Design the undriven end of a vacuum cleaner's brush roller. The roller's core is an ABS extrusion 22 mm across with a hexagonal bore, 10 mm across flats. Six blade and bristle strips slide in slots that open at its end, between 7.6 and 11 mm from the axis, and this part must keep them in. Measured outward from the core's end, an acetal bearing cap begins at 2.4 mm, with a 5.25 mm bore that ends at 8.4 mm. The roller turns at 1,200 rpm. In a jam the floor drags on it with about 10 N, half of it at this end. Hair and grit are always present. We build 30,000 a year.

One moulding has to plug the core, close the slots and carry the bearing. I choose nylon because it wears well against acetal. A hexagonal plug, 9.92 mm across flats and 8 mm long, is glued into the core. A flange 26 mm across covers the slots; at 2 mm thick it leaves 0.4 mm to the cap. The 5 mm journal reaches 8 mm out, 0.4 mm short of the bottom of the bore. Its load is small: 5 N on 5 × 5.6 mm is under 0.2 MPa. The plug is bored to 6.6 mm and the journal to 2 mm, which leaves walls of about 1.7 and 1.5 mm, close to the flange's thickness, so the part cools evenly and the journal stays round.

CAD program (CadQuery, mm):

```python
"""Roller idle end."""

import math
import cadquery as cq

DRAFT = 1.0
WALL = 2.0
CORE_D = 22.0


def roller_end():
    return (
        cq.Workplane("XY")
        .circle((CORE_D + 4) / 2)
        .extrude(WALL)
        .union(cq.Workplane("XY").polygon(6, 2 * 9.92 / math.sqrt(3)).extrude(-8))
    )


pin = cq.Workplane("XY").workplane(offset=WALL).circle(5 / 2).extrude(8 - WALL)
pocket = cq.Workplane("XY").workplane(offset=-8).circle(6.6 / 2).extrude(8, taper=DRAFT)
hole = cq.Workplane("XY").circle(2 / 2).extrude(6)

result = roller_end().union(pin).cut(pocket).cut(hole)
```
